- Keeps two agitators down in the right wall of a rice hopper. Fitted and taken off daily by hand.
- Datum: x 0 on the wall's inner face, outward positive; y from the lower agitator's axis; z from the top of the hopper's flange.
- The journals lie in slots open at the top: 18 mm at y 0, z -110, in an 18.3 slot; 15 mm at y 62.4, z -63, in a 15.3 slot.
- Agitator collars, 26 across, turn 3 mm inside the wall.
- The wall is 3 thick, with an 8.5 mm hole at y 31.5, z -50. The flange reaches 24 outward.
- An upper spout hangs 4 mm inside the wall, down to z -8.
- A jammed paddle can push a journal up with about 80 N.
- Wet rice, hot washing; 1,200 a year.

It has to spring daily and run beside turning journals, so it is moulded in acetal. Only 3 mm is free between wall and collar, which sets a 2.5 mm plate against the wall's inside.

The plate reaches down over both slots and ends at the axes in half-rounds, 0.3 mm clear of the journals. Above each journal two ribs reach 3 mm into the slot and guide the keeper as it slides down. They end 1.5 mm above the journal.

Between the two legs hangs a tongue, 20 wide and down to z -70, with a 16 mm button that snaps into the wall's hole. The button's lower side is bevelled, so it rides in by itself. Its upper side is square and holds the keeper down. A journal pushes up 31.5 mm to one side of it, and the lip bears on the flange 44 mm to the other, so it takes up to 80 x (1 + 31.5 / 44) = 137 N in shear, 0.7 MPa.

A finger presses the button in from outside to let go. Its upper edge must go 3 mm below the wall's outer face, and its middle about 4.4 mm, since the tongue tilts as it bends. A fingertip, taken as a ball 18 mm across, sinks 9 - √(9² - 8.25²) = 5.4 mm into a 16.5 mm hole, but less than 2 mm into the brief's 8.5 mm one. So the hopper's designer is asked for a 16.5 mm hole at y 31.5, z -60 in place of that one; without it the button doesn't snap in. At z -60 the button leaves 26 mm of the tongue free to bend, and letting go strains the acetal by 1.3% at the tongue's root; at z -50 it would be 3.4%.

A lip 18 mm deep lies on the flange and stops the keeper at its height.

The model, in CadQuery:

```python
"""Right keeper. x and z run from the brief's datum; y does not: the lower agitator's axis lies at y = 112."""

import math
import cadquery as cq

WALL, LEAST_DRAFT = 2.5, 0.6
DECK_WELL_Z = 452
MODULE = 1
UPPER_TEETH, LOWER_TEETH = 104, 52  # of the gears that join the agitators; they set the distance between the two axes
LOWER_AGITATOR = (112, 345)
JOURNALS = {-1: 15, 1: 18}  # the lower agitator's, left and right; the upper one lies end for end, and neither drops in the wrong way round
KEEPER_CATCH = (143.5, 395)
BUTTON_D = 16  # a fingertip follows it into the wall's 16.5 hole


def polar(r, angle, about=(0, 0)):
    return about[0] + r * math.cos(math.radians(angle)), about[1] + r * math.sin(math.radians(angle))


def lean(depth, angle):
    return depth * math.tan(math.radians(angle))


def centres(teeth, other):
    return MODULE * (teeth + other) / 2


AGITATOR_SLOPE = 16 * 360 / (UPPER_TEETH + LOWER_TEETH)  # degrees, from the lower axis up to the upper one
UPPER_AGITATOR = polar(centres(UPPER_TEETH, LOWER_TEETH), AGITATOR_SLOPE, LOWER_AGITATOR)

TROUGH_Z = DECK_WELL_Z + 3


def journals(s):
    """The two journals on this side: place and diameter."""
    return [(LOWER_AGITATOR, JOURNALS[s]), (UPPER_AGITATOR, JOURNALS[-s])]


side = 1

catch_y, catch_z = KEEPER_CATCH[0], KEEPER_CATCH[1] - TROUGH_Z
(low_y, low_z, _), (high_y, high_z, _) = axes = [(y, z - TROUGH_Z, d) for (y, z), d in journals(side)]

plate = (
    cq.Workplane("YZ", origin=(-WALL, 0, 0))
    .polyline([
        (low_y - 13, low_z), (low_y + 13, low_z), (low_y + 13, -26), (high_y - 13, -26),
        (high_y - 13, high_z), (high_y + 13, high_z), (high_y + 13, 2.5), (low_y - 13, 2.5),
    ])
    .close()
    .extrude(WALL)
)
plate = plate.edges("|X").filter(lambda e: abs(e.Center().z + 26) < 0.1).fillet(8)
plate = plate.edges("|X").filter(lambda e: e.Center().z < high_z + 0.1).fillet(2)

# the catch's tongue
tongue = (
    cq.Workplane("YZ", origin=(-WALL, 0, 0))
    .moveTo(catch_y, (catch_z - 10 - 20) / 2)
    .rect(20, -20 - (catch_z - 10))
    .extrude(WALL)
    .edges("|X")
    .fillet(4)
)
body = plate.union(tongue)
for y, z, d in axes:
    body = body.cut(cq.Workplane("YZ", origin=(-WALL, y, z)).circle(d / 2 + 0.3).extrude(WALL))

# its button snaps into the hopper's wall, and is pressed in from outside to let go
ramp = (
    cq.Workplane("XZ", origin=(0, catch_y + 9, 0))
    .polyline([(0, catch_z - 8.2), (2.7, catch_z - 3), (2.7, catch_z + 9), (0, catch_z + 9)])
    .close()
    .extrude(18)
)
button = cq.Workplane("YZ", origin=(0, catch_y, catch_z)).circle(BUTTON_D / 2).extrude(2.7).intersect(ramp)
body = body.union(button)

for y, z, d in axes:
    bottom = z + d / 2 + 1.5
    ribs = (
        cq.Workplane("YZ", origin=(0, y, (bottom + 0.5) / 2))
        .pushPoints([(-(d / 2 - 1.1), 0), (d / 2 - 1.1, 0)])
        .rect(1.8, 0.5 - bottom)
        .extrude(3)
    )
    body = body.union(ribs)

# lies on the hopper's flange
length = high_y - low_y + 26
inset = lean(18, LEAST_DRAFT)
flange = (
    cq.Workplane("YZ", origin=(0, (low_y + high_y) / 2, 1.25))
    .rect(length, 2.5)
    .workplane(offset=18)
    .rect(length - 2 * inset, 2.5 - 2 * inset)
    .loft(ruled=True)
)

result = body.union(flange)
```
